A glove finger carries a hard 1.2 mm shell on its back, and a 5 mm wide band that pulls with up to 83 N crosses it. This piece lies between the two, covers the shell and ties it to the finger. The shell's outside has a radius of 13.2 mm and turns down at R1 to the finger's flat sides, which are 22.4 mm apart. Measured from the middle of a hoop round the finger, the shell runs 14 mm toward the hand, and the hoop's face stands at 2.5 mm. Neighbouring fingers touch at the sides, so nothing thick can go there. Sixty are needed a year, for workshop use with sweat and abrasion.

The piece has to soften the band's seat, hide the shell's edge and be sewable. Leather of 0.8 mm stands the rubbing and adds little between the fingers.

Along the finger it is 12.5 mm wide. It starts at the hoop's face and runs 1 mm past the end of the shell, so no nylon edge is left bare to catch. Across the finger it follows the shell and turns down over the rounded shoulders. It then runs straight for nearly 7 mm down each side, which gives the seams flat cloth to hold, away from the shell. Laid flat it is a plain strip about 42 mm long, so it is laser-cut and takes its bend when it is glued and sewn on.

The model, in build123d:

```python
"""Finger rear pad. z runs along the finger toward the hand, from the hoop's face, 2.5 mm from the hoop's middle; x points out of the finger's back."""

import math
from build123d import *

CLOTH = 0.8
SNUG = 0.06  # an elastic loop, stretched round its unit
POCKET_Z, NOSE_LOOP_Z, NOSE_LOOP_SLACK = (-52, 6), (-140, -90), (1.5, 2)  # along the actuator; the loop's room toward the motor and toward the sleeve
CUFF_L, CUFF_LAP, CUFF_W, CUFF_D, CUFF_R, BINDING_W = 33, 5, 68, 56, 25, 11
STRAP_W, STRAP_T, STRAP_SPAN, STRAP_R, STRAP_FLAP = 38, 1.5, (-37.5, 39.5), (22, 27), (52, 17)
FASTENER_T = 0.6
PALM_X, PALM_Z, PALM_RISE = 20, -28, 1 / 12
ANCHOR_T = 6
ANCHOR_STRAP_W, ANCHOR_STRAP_T, ANCHOR_STRAP_X, ANCHOR_STRAP_R = 50, 1, (-14, 34, 62), 100  # it begins, bends and ends
PALM_PAD_T = 2
FINGER = (12, 9.6, 26, ((70, 29), (20, 25)))
LITTLE = (10.5, 8.4, 22, ((70, 28), (20, 23)))
THUMB = (12.5, 10, 15, ((40, 43),))
KEEL = 4  # a digit is cut this much deeper on the palm's side, for its guides
BAND_W = 5
BAND_T = 0.5
BAND_LAP = 35
PAD_LAP, PAD_FLAT = 1, 1  # a pad reaches this far past its shell's end, and runs straight between its bends
SADDLE_W = 5
SHELLS, SHELL_T, SHELL_R = {FINGER: (-14, 10), LITTLE: (-14, 10), THUMB: (-13, 13)}, 1.2, 1
MODULE = 0.5
TEETH = 36
CENTRES = MODULE * TEETH
FLARE_D = 19.6
HOOD_R = 11
HOOD_H = 15.5
HOOD_EDGE = 4
CASE_W = 48
CASE_T = 15.5
CASE_EDGE = 1.2
CASE_STRAP_W = 8
INLET = (10, 5.2, 14)


def sin(angle):
    return math.sin(math.radians(angle))


def cos(angle):
    return math.cos(math.radians(angle))


def tan(angle):
    return math.tan(math.radians(angle))


PALM_SLOPE = math.degrees(math.atan(PALM_RISE))


def rolled(runs, thickness, width, start):
    """A strip that is wrapped anticlockwise from start: runs of (straight, angle, inner radius)."""
    with BuildPart() as strip:
        with BuildSketch():
            with BuildLine():
                ends = []
                for inset in (0, thickness):
                    point, heading = Vector(*start) + Vector(0, inset), 0
                    first = point
                    for straight, angle, radius in runs:
                        way = Vector(cos(heading), sin(heading))
                        if straight:
                            point = Line(point, point + way * straight) @ 1
                        if angle:
                            point = JernArc(point, way, radius + thickness - inset, angle) @ 1
                        heading += angle
                    ends.append((first, point))
                for outer, inner in zip(*ends):
                    Line(outer, inner)
            make_face()
        extrude(amount=width, dir=(0, 0, 1))
    return strip.part


def loop(w, d, r, thickness, width):
    """A strip sewn into a loop round w by d with corners of radius r, the seam toward -y."""
    a, b, gap = w - 2 * r, d - 2 * r, 0.1
    if a < gap and b < gap:
        runs = [(0, 359, r)]
    elif a < gap:
        runs = [(0, 90, r), (b, 180, r), (b, 89, r)]
    elif b < gap:
        runs = [(a / 2, 180, r), (a, 180, r), (a / 2 - gap, 0, 0)]
    else:
        runs = [(a / 2, 90, r), (b, 90, r), (a, 90, r), (b, 90, r), (a / 2 - gap, 0, 0)]
    return runs, thickness, width, (0, -d / 2 - thickness)


def wrist_wrap():
    """Once round the cuff and on over the back, where its free end lifts."""
    (palm_r, back_r), span, lap = STRAP_R, STRAP_SPAN[1] - STRAP_SPAN[0], STRAP_T + 2 * FASTENER_T
    side, back, palm = CUFF_D - palm_r - back_r, span - 2 * back_r, span - 2 * palm_r
    runs = [(STRAP_SPAN[1] - palm_r, 90, palm_r), (side, 90, back_r), (back, 90, back_r), (side + lap, 90, palm_r),
            (palm, 90, palm_r + lap), (side, 90, back_r + lap), (back, STRAP_FLAP[0], back_r + lap), (STRAP_FLAP[1], 0, 0)]
    return runs, STRAP_T, STRAP_W, (0, -CUFF_D / 2 - STRAP_T)


def shoulder(size):
    """Where cloth that lies over a shell turns down to the digit's side: the angle from the back, and the height at which it runs straight again."""
    reach, side = size[0] + SHELL_T - SHELL_R, size[0] - CLOTH - SHELL_R
    angle = math.degrees(math.asin(side / math.hypot(reach, PAD_FLAT)) - math.atan2(PAD_FLAT, reach))
    return angle, reach * cos(angle) - PAD_FLAT * sin(angle)


def band(size, over_shell=False):
    """Once round a digit from its back; its end climbs onto its start and laps it, where the wearer sets it."""
    radius, ease, step = size[0] + (SHELL_T + CLOTH) * over_shell, 4, BAND_T + 0.05
    run = math.sqrt((ease + step) ** 2 - ease ** 2)
    climb = math.degrees(math.atan2(run, ease))
    angle, rise = shoulder(size) if over_shell else (90, 0)
    turn, side = (90 - angle, SHELL_R + CLOTH), rise + KEEL
    under, last = ([(PAD_FLAT, *turn), (side, 180, size[0]), (side, *turn)], PAD_FLAT) if over_shell else ([(side, 180, radius)], side)
    runs = [(0, angle + BAND_LAP / 2, radius), *under, (last, angle - BAND_LAP / 2 - climb, radius), (run, climb, radius - ease), (step, BAND_LAP, radius + step - 1)]
    return runs, BAND_T, BAND_W, (0, -radius - BAND_T)


def saddle_pad(size, end):
    """From one side of a digit to the other, over the rear (0) or the front (1) of its saddle's shell."""
    angle, rise = shoulder(size)
    runs = [(rise, 90 - angle, SHELL_R), (PAD_FLAT, 2 * angle, size[0] + SHELL_T), (PAD_FLAT, 90 - angle, SHELL_R), (rise, 0, 0)]
    return runs, CLOTH, abs(SHELLS[size][end]) + PAD_LAP - SADDLE_W / 2, (0, -size[0])


def over_anchor(lift, thickness, width):
    """Level under the wrist strap, then rising with the palm, that far above the anchor."""
    (start, bend, end), radius = ANCHOR_STRAP_X, ANCHOR_STRAP_R - lift - thickness
    level, ease = PALM_Z + (bend - PALM_X) * PALM_RISE + (CLOTH + ANCHOR_T) / cos(PALM_SLOPE), ANCHOR_STRAP_R * tan(PALM_SLOPE / 2)
    return [(bend - start - ease, PALM_SLOPE, radius), (end - bend - ease, 0, 0)], thickness, width, (start, level + lift)


END_LEG = HOOD_H - HOOD_EDGE - POCKET_Z[1]
STRIPS = {
    "motor_pocket": loop(CENTRES + 2 * HOOD_R - SNUG, 2 * HOOD_R - SNUG, HOOD_R - SNUG / 2, CLOTH, POCKET_Z[1] - POCKET_Z[0]),
    "end_strap": ([(END_LEG, 90, HOOD_EDGE), (2 * (HOOD_R - HOOD_EDGE), 90, HOOD_EDGE), (END_LEG, 0, 0)], CLOTH, CENTRES, (0, -HOOD_R - CLOTH)),
    "nose_loop": loop(*(FLARE_D + slack for slack in NOSE_LOOP_SLACK), FLARE_D / 2, CLOTH, NOSE_LOOP_Z[1] - NOSE_LOOP_Z[0]),
    "case_strap": loop(CASE_W - SNUG, CASE_T - SNUG, CASE_EDGE - SNUG / 2, CLOTH, CASE_STRAP_W),
    "inlet_loop": loop(INLET[0], INLET[1], 1.5, CLOTH, CASE_STRAP_W),
    "cuff": loop(CUFF_W - 4 * CLOTH, CUFF_D - 4 * CLOTH, CUFF_R - 2 * CLOTH, CLOTH, CUFF_L + CUFF_LAP),
    "cuff_binding": loop(CUFF_W - 2 * CLOTH, CUFF_D - 2 * CLOTH, CUFF_R - CLOTH, CLOTH, BINDING_W),
    "wrist_strap": wrist_wrap(),
    "anchor_strap": over_anchor(0, ANCHOR_STRAP_T, ANCHOR_STRAP_W),
    "palm_pad": over_anchor(ANCHOR_STRAP_T, PALM_PAD_T, 2 * ANCHOR_STRAP_W),
    "finger_band": band(FINGER),
    "little_band": band(LITTLE),
    "thumb_band": band(THUMB),
    "finger_saddle_band": band(FINGER, over_shell=True),
    "little_saddle_band": band(LITTLE, over_shell=True),
    "thumb_saddle_band": band(THUMB, over_shell=True),
    "finger_rear_pad": saddle_pad(FINGER, 0),
    "little_rear_pad": saddle_pad(LITTLE, 0),
    "finger_pad": saddle_pad(FINGER, 1),
    "little_pad": saddle_pad(LITTLE, 1),
    "thumb_pad": saddle_pad(THUMB, 1),
}

result = rolled(*STRIPS['finger_rear_pad'])
```
